This part links two crossed servo axes in a small walking robot, at both shoulders and, in pairs joined back to back at right angles, at both ankles: 120,000 a year. It straddles one servo's two horns, whose faces are 47 mm apart, each 20 mm across with four 2 mm screws on a 16 mm circle and a centre screw with a 4.9 mm head. Its back joins either another such horn or its twin. At the ankle the straddled servo's flank lies 10 mm from the axis and extends 30 mm to one side, and must tip up 23 degrees on that side. A servo stalls at 0.73 N m, and the robot on one leg adds a side moment of about 0.6 N m.

Two cheeks and a web, bent from 1 mm aluminium, make the fork. At 120,000 a year a progressive die is clearly right, and one shape for both joints keeps it to one die.

The cheeks are 47 mm apart inside and rounded to 20.5 mm across, about the horn's own size. Each has a 10 mm opening for the centre screw and four 2.2 mm holes. The web repeats this pattern. It looks the same after a quarter turn, so a horn or a crossed twin fits the same holes.

A flat web this wide would bend under the side moment, so both long edges turn in as lips 5 mm high. They decide the reach. With the web's back 21.5 mm from the axis, the lips end at 16.5. The servo's flank, tipped 23 degrees, comes up to 16.1 at the lip, so it just clears.

The part in CadQuery (millimetres):

```python
"""U bracket."""

import cadquery as cq

T = 1  # every bracket
BEND_R = 1
BEND = BEND_R + T  # what a square bend takes off an outside size
CLEAR = 2.2  # for 2 mm screws
HORN_FACE = 23.5
HORN_PCD = 16
EYE_D = 10  # a bracket's opening over the centre screw
CHEEK = 20.5
U_REACH, U_LIP, U_LIP_R = 21.5, 5, 2.5  # horn axis to the back of the web; the lips and their corners


def horn_holes(plane, depth, both=False, clock=0):
    """The opening and the four screw holes over a horn."""
    return (
        cq.Workplane(plane)
        .circle(EYE_D / 2)
        .polarArray(HORN_PCD / 2, clock, 360, 4)
        .circle(CLEAR / 2)
        .extrude(depth, both=both)
    )


def block(length, width, height, back):
    """A block centred on the x axis, with its back at that x."""
    return cq.Workplane("XY").box(length, width, height).translate((back - length / 2, 0, 0))


def make_u_bracket():
    """Shoulders, and two back to back at each ankle."""
    half = CHEEK / 2
    reach = HORN_FACE - BEND

    # the cheeks and the web that joins them
    inside = block(2 * U_REACH, 2 * CHEEK, 2 * HORN_FACE, U_REACH - T).edges(">X and |Y").fillet(BEND_R)
    cheeks = (
        cq.Workplane("XY")
        .moveTo(0, half)
        .lineTo(U_REACH, half)
        .lineTo(U_REACH, -half)
        .lineTo(0, -half)
        .threePointArc((-half, 0), (0, half))
        .close()
        .extrude(HORN_FACE + T, both=True)
        .edges(">X and |Y")
        .fillet(BEND)
        .cut(inside)
        .cut(horn_holes("XY", HORN_FACE + 2 * T, both=True))
    )

    # the lips, bent forward from the sides of the web
    width = CHEEK + 2 * BEND
    between = block(2 * U_LIP, width - 2 * T, 2 * HORN_FACE, U_REACH - T).edges(">X and |Z").fillet(BEND_R)
    lips = (
        block(U_LIP, width, 2 * reach, U_REACH)
        .edges(">X and |Z")
        .fillet(BEND)
        .cut(between)
        .edges("<X and |Y")
        .fillet(U_LIP_R)
    )

    return cheeks.union(lips).cut(horn_holes("YZ", U_REACH + T, clock=45))


result = make_u_bracket()
```
